This is the frame of a micro servo. Datum: output axis, servo underside; X runs toward the motor.

- Covers meet it at Z 4.5 and 12.7; outline 20 × 8.5, X −4.5 to 15.5.
- Motor 6 × 10 at X 11.6, front at Z 10.95; its 2.3 pinion passes upward.
- Potentiometer 6.4 across, flat 2.8 from centre toward +X, Z 8.1 to 10.5, 1 mm shaft up.
- Output hub 2.5 across, Z 11 to 14, turning, 23 N sideways.
- Fixed 0.6 pins: X 4.4, foot Z 10.2, gear standing at 12.55 and reaching X 1.45; X 8.1, foot 10.75, gear at 11.6.
- Two 1 mm screws pass at (14.4, −3.15) and (−3.4, 3.15).
- Five 0.65 wires leave at −X through the lower cover's notch, centred on Y −1.2, 3.6 wide at Z 0.8, sides 3°. Its sill falls outward at 17° from X −3.3, Z 0.8. Hold them.

Indoor use; 200,000 a year.

The lower seats of the gears and the motor's seat belong in one piece, so a 0.8 mm deck at Z 10.65 to 11.45 carries both pins, the hub and the motor. I mould it in PA6, which suits thin walls and a turning acetal hub.

The hub runs in a 2.53 mm bore in a pedestal and stands on a ledge at Z 11. Above Z 12.4 the pedestal is cut away at X 1, because the neighbouring gear sweeps there. Small bosses lift the two gears to their heights.

The motor's bore is 6.15 mm, with three beads that each crush by 0.04 mm. They centre the can and leave room for glue. A flat in the other seat keys the potentiometer.

Half-lap joints locate both covers. A tongue reaches down into the notch and stops 0.45 mm above the sill, so it squeezes the wires' sleeves and takes a pull before the solder does.

The model, in build123d:

```python
"""Middle case."""

import math
from build123d import *

UP = (Align.CENTER, Align.CENTER, Align.MIN)
DOWN = (Align.CENTER, Align.CENTER, Align.MAX)
DRAFT = 0.6
LEAD_IN, LEAD_ANGLE = 0.3, 30  # length and slope of the chamfers that lead one piece into another
PLAY, GAP = 0.12, 0.15  # across a fit that locates no gear; between pieces that pass each other
HUB_PLAY = 0.03
LIP_PLAY = 0.04
WHEEL_GAP = 0.25
CASE_L, CASE_W, CASE_R = 20, 8.5, 0.6
CABLE_END = -4.5
FAR_END = CABLE_END + CASE_L
LOWER_SEAM = 4.5
UPPER_SEAM = 12.7
SEAM_BREAK = 0.08
EDGE_BREAK = 0.1
WALL, INNER_R, FLOOR_R = 0.8, 0.3, 0.2
LIP_H, REBATE = 0.7, WALL / 2  # half lap at both seams
DECK_TOP = 11.45
DECK_UNDER = DECK_TOP - WALL
SCREW_D = 1
SCREW_INSET = 1.1
SCREW_HOLE = SCREW_D + PLAY
SCREW_POST = 2.3
SCREW_POST_R = 1
CORING_D, CORING_INSET = 0.8, 1.35  # in the two corners without a screw
SCREW_CORNERS = [(FAR_END, -CASE_W / 2), (CABLE_END, CASE_W / 2)]
SCREWS = [(x - math.copysign(SCREW_INSET, x), y - math.copysign(SCREW_INSET, y)) for x, y in SCREW_CORNERS]
STAGES = [(0.2, 9, 26, 0.7), (0.2, 9, 28, 0.7), (0.2, 9, 28, 0.7), (0.2, 9, 28, 1.5), (0.25, 9, 26, 2.9)]
SHIFTS = [(0.35, -0.35), (0.3, -0.3), (0.3, -0.3), (0.3, -0.3), (0.45, -0.35)]  # of pinion and wheel, in modules; the first and the last leave a rim round the bore
CENTRES = [module * ((pinion + wheel) / 2 + sum(shifts)) for (module, pinion, wheel, _), shifts in zip(STAGES, SHIFTS)]
PIN_A_X = CENTRES[4]
PIN_B_X = PIN_A_X + CENTRES[3]
MOTOR_X = PIN_B_X + CENTRES[0]
WHEEL_Z = [DECK_TOP + GAP + sum(stage[3] + WHEEL_GAP for stage in STAGES[:k]) for k in range(5)]
PIN_D = 0.6
PIN_BOSS_D = 1.5
PIN_A_FOOT = 10.2
PIN_B_FOOT = 10.75
MOTOR_D, MOTOR_L, MOTOR_EDGE = 6, 10, 0.4
MOTOR_FRONT = WALL + GAP + MOTOR_L
MOTOR_SEAT_L, MOTOR_HOLE = MOTOR_L / 2, 2.6
BEADS, BEAD_D, BEAD_CRUSH = 3, 0.6, 0.04  # along the seat: they centre the can and leave room for the glue
POT_D = 6.4
POT_H = 2.4
POT_FLAT = 2.8
POT_TOP = 10.5
HUB_D = 2.5
HUB_END = 11
PEDESTAL_D, PEDESTAL_TOP, PEDESTAL_FLAT, LEDGE_HOLE = 4.3, 14, 1, 1.4
NOTCH_Y, NOTCH_W, NOTCH_TAPER = -1.2, 3.6, 3  # clear of the screw at the cable end, on the +Y side; its taper leads the tongue in
SILL_CREST = CABLE_END + 1.2
SILL_ANGLE = 17
GRIP = 0.45  # between sill and tongue, which squeeze the wires' sleeves and take the pull


def lean(height, angle=DRAFT):
    """What a drafted face moves in over that height."""
    return abs(height) * math.tan(math.radians(angle))


def outline(z, inset=0.0, posts=False):
    """The case's section at height z, moved in by inset; with posts, the two screw corners are left out."""
    inset += lean(z - LOWER_SEAM)
    with BuildSketch(Plane.XY.offset(z)) as section:
        with Locations((CABLE_END + CASE_L / 2, 0)):
            RectangleRounded(CASE_L - 2 * inset, CASE_W - 2 * inset, max(CASE_R - inset, INNER_R))
        if posts:
            with Locations(*SCREW_CORNERS):
                RectangleRounded(2 * SCREW_POST, 2 * SCREW_POST, SCREW_POST_R, mode=Mode.SUBTRACT)
    return section.sketch


def seam_lip(z):
    """The inner half of the wall, which enters the next shell with a lead-in; it is broken at the screw posts"""
    outer, inner = [outline(z, inset) for inset in (REBATE + LIP_PLAY / 2, WALL)]
    with BuildPart(mode=Mode.PRIVATE) as lip:
        extrude(outer, amount=LIP_H - LEAD_IN, dir=(0, 0, 1))
        extrude(lip.faces().sort_by(Axis.Z)[-1], amount=LEAD_IN, taper=LEAD_ANGLE)
        extrude(inner, amount=LIP_H, dir=(0, 0, 1), mode=Mode.SUBTRACT)
        with Locations(*[(x, y, z) for x, y in SCREW_CORNERS]):
            Box(2 * (SCREW_POST + GAP), 2 * (SCREW_POST + GAP), LIP_H, align=UP, mode=Mode.SUBTRACT)
    return lip.part


def seam_rebate(z):
    """The room for the lip of the shell below, with its mouth broken"""
    room, mouth = [outline(z, inset, posts=True) for inset in (REBATE, REBATE - EDGE_BREAK)]
    with BuildPart(mode=Mode.PRIVATE) as rebate:
        extrude(room, amount=LIP_H + PLAY, dir=(0, 0, 1))
        extrude(mouth, amount=LEAD_IN, dir=(0, 0, 1), taper=LEAD_ANGLE)
    return rebate.part


def flatted(z, diameter, flat):
    """A circle with a flat that far from its centre, toward +X."""
    with BuildSketch(Plane.XY.offset(z)) as section:
        Circle(diameter / 2)
        with Locations((flat, 0)):
            Rectangle(diameter, diameter, align=(Align.MIN, Align.CENTER), mode=Mode.SUBTRACT)
    return section.sketch


def cored_hole(x, y, mouth, end, diameter, drafted=False, lead_in=LEAD_IN, angle=LEAD_ANGLE):
    """The room of a core pin that enters at height mouth, with a lead-in there; the diameter holds at its end."""
    way, radius = math.copysign(1, end - mouth), diameter / 2
    wide = radius + (lean(end - mouth) if drafted else 0)
    with BuildPart(mode=Mode.PRIVATE) as pin:
        with BuildSketch(Plane((x, y, 0), x_dir=(1, 0, 0), z_dir=(0, -1, 0))):
            Polygon((0, mouth), (wide + lean(lead_in, angle), mouth), (wide, mouth + way * lead_in), (radius, end), (0, end), align=None)
        revolve(axis=Axis((x, y, 0), (0, 0, 1)))
    return pin.part


def over_sill(x, height):
    """The level at x of a line that runs that high over the sill."""
    return WALL + (x - SILL_CREST) * math.tan(math.radians(SILL_ANGLE)) + height / math.cos(math.radians(SILL_ANGLE))


rim, lip, well = outline(LOWER_SEAM), seam_lip(UPPER_SEAM), outline(UPPER_SEAM, WALL, posts=True)
rebate, room = seam_rebate(LOWER_SEAM), outline(LOWER_SEAM, WALL, posts=True)
rebate_top = LOWER_SEAM + LIP_H + PLAY
motor_mouth, pot_mouth = MOTOR_FRONT - MOTOR_SEAT_L, POT_TOP - POT_H
pot_seat = flatted(POT_TOP, POT_D + PLAY, POT_FLAT + PLAY / 2)
pin_seats = [(PIN_B_X, WHEEL_Z[0], PIN_B_FOOT), (PIN_A_X, WHEEL_Z[1], PIN_A_FOOT)]
holes = [cored_hole(x, y, LOWER_SEAM, UPPER_SEAM, SCREW_HOLE, drafted=True, lead_in=EDGE_BREAK) for x, y in SCREWS]
holes += [cored_hole(x, 0, top, foot, PIN_D) for x, top, foot in pin_seats]
holes += [cored_hole(x - math.copysign(CORING_INSET, x), math.copysign(CORING_INSET, y) - y, mouth, DECK_UNDER - FLOOR_R, CORING_D, drafted=True, lead_in=EDGE_BREAK)
          for (x, y), mouth in zip(SCREW_CORNERS, (motor_mouth, pot_mouth))]
holes += [cored_hole(0, 0, PEDESTAL_TOP, HUB_END, HUB_D + HUB_PLAY), cored_hole(0, 0, POT_TOP, HUB_END, LEDGE_HOLE)]
with BuildPart() as case:
    extrude(rim, amount=UPPER_SEAM - LOWER_SEAM, taper=DRAFT)
    ends = case.edges().group_by(Axis.Z)
    chamfer(ends[0] + ends[-1], SEAM_BREAK)
    add(rebate, mode=Mode.SUBTRACT)
    extrude(well, amount=UPPER_SEAM - DECK_TOP, dir=(0, 0, -1), mode=Mode.SUBTRACT)  # the deck lies below the seam
    add(lip)
    with BuildPart(mode=Mode.SUBTRACT) as hollow:  # the room under the deck, less the collars of motor and potentiometer
        extrude(room, amount=DECK_UNDER - LOWER_SEAM, taper=DRAFT)
        fillet(hollow.edges().group_by(Axis.Z)[-1], FLOOR_R)
        for x, diameter, mouth, pin_x, end in ((MOTOR_X, MOTOR_D, motor_mouth, PIN_B_X, Align.MIN), (0, POT_D, pot_mouth, PIN_A_X, Align.MAX)):
            with BuildSketch(Plane.XY.offset(DECK_UNDER)):
                with Locations((x, 0)):
                    Circle(diameter / 2 + WALL)
                with Locations((x + math.copysign(diameter / 2 - WALL, pin_x - x), 0)):
                    Rectangle(CASE_W, CASE_W, align=(end, Align.CENTER))
                with Locations((pin_x, 0)):
                    Circle(PIN_BOSS_D / 2)
            extrude(amount=DECK_UNDER - mouth, dir=(0, 0, -1), taper=DRAFT, mode=Mode.SUBTRACT)
    with BuildPart(mode=Mode.SUBTRACT):  # motor seat: a drafted bore with crush beads, a shoulder and the pinion's way
        with BuildSketch(Plane.XZ.shift_origin((MOTOR_X, 0, 0))):
            bore, corner = (MOTOR_D + GAP) / 2, MOTOR_EDGE - EDGE_BREAK
            Polygon((0, LOWER_SEAM), (bore + lean(MOTOR_FRONT - corner - LOWER_SEAM), LOWER_SEAM), (bore, MOTOR_FRONT - corner), (bore - corner, MOTOR_FRONT),
                    (MOTOR_HOLE / 2, MOTOR_FRONT), (MOTOR_HOLE / 2, DECK_TOP), (0, DECK_TOP), align=None)
        revolve(axis=Axis((MOTOR_X, 0, 0), (0, 0, 1)))
        with Locations((MOTOR_X, 0, MOTOR_FRONT)), PolarLocations((MOTOR_D + BEAD_D) / 2 - BEAD_CRUSH, BEADS, 180):
            Cone(BEAD_D / 2 - lean(MOTOR_SEAT_L), BEAD_D / 2, MOTOR_SEAT_L, align=DOWN, mode=Mode.SUBTRACT)
    extrude(pot_seat, amount=POT_H, dir=(0, 0, -1), mode=Mode.SUBTRACT)  # its flat keys the potentiometer
    with BuildPart():  # pedestal: the output gear's hub runs in it and stands on its ledge; its top gives way to the gear on the pin at X 4.4
        with BuildSketch(Plane.XY.offset(DECK_TOP)):
            Circle(PEDESTAL_D / 2)
        extrude(amount=PEDESTAL_TOP - DECK_TOP, taper=DRAFT)
        with BuildSketch(Plane.XY.offset(WHEEL_Z[1] - GAP)), Locations((PEDESTAL_FLAT, 0)):
            Rectangle(PEDESTAL_D, 2 * PEDESTAL_D, align=(Align.MIN, Align.CENTER))
        extrude(amount=PEDESTAL_TOP - DECK_TOP, taper=-DRAFT, mode=Mode.SUBTRACT)
    for x, top, _ in pin_seats:  # bosses that hold the gear pins and carry the gear that stands lowest on each
        with Locations((x, 0, DECK_TOP)):
            Cylinder(PIN_BOSS_D / 2, top - DECK_TOP, align=UP)
    add(holes, mode=Mode.SUBTRACT)
    with BuildPart():  # tongue that shuts the notch and grips the wires
        with BuildSketch(Plane.XY.offset(rebate_top)), Locations((CABLE_END + SEAM_BREAK, NOTCH_Y)):
            Rectangle(WALL - SEAM_BREAK, CASE_W, align=(Align.MIN, Align.CENTER))
        extrude(amount=rebate_top, dir=(0, 0, -1), taper=DRAFT)
        with BuildSketch(Plane.YZ), Locations((NOTCH_Y, rebate_top)):
            Trapezoid(NOTCH_W + 2 * lean(rebate_top - WALL, NOTCH_TAPER) - PLAY, rebate_top, 90 - NOTCH_TAPER, rotation=180, align=(Align.CENTER, Align.MIN))
        extrude(amount=CASE_W, both=True, mode=Mode.INTERSECT)
        split(bisect_by=Plane((SILL_CREST, 0, over_sill(SILL_CREST, GRIP)), z_dir=Vector(0, 0, 1).rotate(Axis.Y, -SILL_ANGLE)))

result = case.part
```
